A floor-standing machine has a welded steel cabinet. This member closes its rear top edge, carries the deck above and serves as the lintel for two doors below.

Datum: the cabinet's outer rear face and mid-length.
- Spans 1,020 mm between two 40 mm square steel posts, flush with them behind.
- Deck underside on top. Four M6 deck screws, 20 mm in, at ±140 and ±420 mm.
- Door tops lie 42.5 mm below the deck, 2.5 mm clear of the rail. Facing down it holds:
  - two M6 door pivots, 11 mm in, at ±493.5 mm
  - two magnetic catches, M4 screws 29 mm in, at ±52 and ±88 mm
  - two door switches, M3 screws 31 mm in, at ±119 and ±141 mm
- Carries 2 kN, spread along its length.
- Indoors; painted together with the cabinet.
- 100 a year.

The rail has to be a beam and a strip of threads at once. A 40 x 40 x 5 mm square tube in S235, sawn to 1,020 mm, does both and matches the posts for welding.

As a beam it sees 2,000 × 1,020 / 8 = 255 N·m. With a section modulus near 6,700 mm³ that is about 38 MPa, far below yield at 235 MPa.

The wall is set by the threads: 5 mm gives M6 five turns, so no nuts or inserts are needed inside a closed tube. All threads are cut after welding, because weld shrinkage would move them, and they are masked during powder coating.

The corner radius is 6 mm, so the underside is flat from 6 to 34 mm. The 8 mm pivot shoulder at 11 mm and the switch screws at 31 mm both land on it. A 4.5 mm hole in the inner face lets air out while the ends are welded shut.

The model, in CadQuery:

```python
"""Header rail.

The origin is the middle of the tube, 20 mm in from the cabinet's outer rear face and 20 mm below the deck's underside.
x points into the cabinet, y along the rail and z up.
"""

import cadquery as cq

LENGTH = 1100
TUBE, TUBE_R = 40, 6
TUBE_WALL = 5  # hot-finished section 40 x 40 x 5 to EN 10210, whose wall takes an M6 thread
HALF = TUBE / 2
LONG = LENGTH - 2 * TUBE
VENT, VENT_AT = 4.5, 200  # lets the air out of a tube that is welded shut
PAN_DEPTH = 22
DECK_SCREWS = [(0, y) for y in (-420, -140, 140, 420)]
DOOR_GAP = 2.5
PIVOT_IN = 14
PIVOT_DEPTH = 11
LOWER_PIVOT = LONG / 2 - DOOR_GAP - PIVOT_IN
CATCH_X, CATCH_Y, CATCH_HOLES = PAN_DEPTH + 7, (-70, 70), [(0, -18), (0, 18)]
GUARD_X = 31
GUARD_Y = 130
GUARD_HOLES = [(0, -11), (0, 11)]


def around(centres, points):
    return [(a + u, b + v) for a, b in centres for u, v in points]


pivot_holes = [(PIVOT_DEPTH - HALF, y) for y in (-LOWER_PIVOT, LOWER_PIVOT)]
catch_holes = around([(CATCH_X - HALF, y) for y in CATCH_Y], CATCH_HOLES)
guard_holes = around([(GUARD_X - HALF, y) for y in (-GUARD_Y, GUARD_Y)], GUARD_HOLES)

bore = TUBE - 2 * TUBE_WALL
tube = (
    cq.Workplane("XY")
    .box(TUBE, LONG, TUBE)
    .edges("|Y")
    .fillet(TUBE_R)
    .cut(cq.Workplane("XY").box(bore, LONG, bore).edges("|Y").fillet(TUBE_R - TUBE_WALL))
)

top = cq.Workplane("XY", origin=(0, 0, HALF))
underside = cq.Workplane("XY", origin=(0, 0, -HALF))
inner_side = cq.Workplane("YZ", origin=(HALF, 0, 0))

result = (
    tube
    .cut(top.pushPoints(DECK_SCREWS).circle(6 / 2).extrude(-TUBE_WALL))
    .cut(underside.pushPoints(pivot_holes).circle(6 / 2).extrude(TUBE_WALL))
    .cut(underside.pushPoints(catch_holes).circle(4 / 2).extrude(TUBE_WALL, combine=False))
    .cut(underside.pushPoints(guard_holes).circle(3 / 2).extrude(TUBE_WALL, combine=False))
    .cut(inner_side.pushPoints([(VENT_AT, 0)]).circle(VENT / 2).extrude(-TUBE_WALL))
)
```
